Please design the knob of a return terminal at the back of a laboratory power supply. The user tightens it with the fingers on an M6 fork or ring lug, and takes it right off to fit a ring.

It runs on a fixed M6 stud. Measured from the 14 mm metal collar on which the lug lies, the stud stands 13 mm high, and its first 2 mm are a groove without thread. With no lug fitted, the knob must still close on the collar.

The thread itself comes as a bought brass insert, M6, 12 mm long and 7 mm in outside diameter, with its end flush with the knob's clamping face.

Fingers should touch no metal. The terminal is used indoors at 0 to 35 °C, and we build 300 supplies a year with one knob each.

Black acetal bar, turned and cut off, gives a knob that insulates the fingers. It needs no mould, and as a thermoplastic it lets the knurled brass insert be melted in.

The knob is a cylinder 18 mm in diameter and 22 mm long. A diamond knurl on its rim gives the fingers grip, and both ends have a 0.8 mm chamfer.

The hole is 6.6 mm wide for the insert, and blind, so the stud's tip stays covered. A 7 mm hole would be as wide as the insert itself: its knurl would find no plastic to melt into, and it would turn or pull out when the knob is tightened. The 6.6 mm hole gives the knurl 0.2 mm of plastic a side and still clears the 6 mm stud. It is 16 mm deep: the insert fills the first 12 mm, and the stud reaches 13 mm when the knob is closed on the bare collar. The 3 mm that remain make sure that the knob stops on the collar and not on the stud's tip.

Round the insert there is 5.5 mm of wall, enough to hold it when it is melted in and when the knob is tightened. The outer end is 6 mm of solid plastic.

The part in OpenSCAD (millimetres):

```openscad
// Return knob.

$fn = 96;

knob_d = 18;
knob_h = 22;
knob_chamfer = 0.8;
knob_bore = 6.6;  // the knurl of the 7 mm insert melts into its wall
knob_depth = 16;
eps = 0.01;

// The diamond knurl is rolled into this plain rim on the lathe
module knob() {
    difference() {
        rotate_extrude()
            polygon([
                [0, 0],
                [knob_d / 2 - knob_chamfer, 0],
                [knob_d / 2, knob_chamfer],
                [knob_d / 2, knob_h - knob_chamfer],
                [knob_d / 2 - knob_chamfer, knob_h],
                [0, knob_h]
            ]);
        translate([0, 0, -eps])
            cylinder(d = knob_bore, h = knob_depth + eps);
    }
}

knob();
```
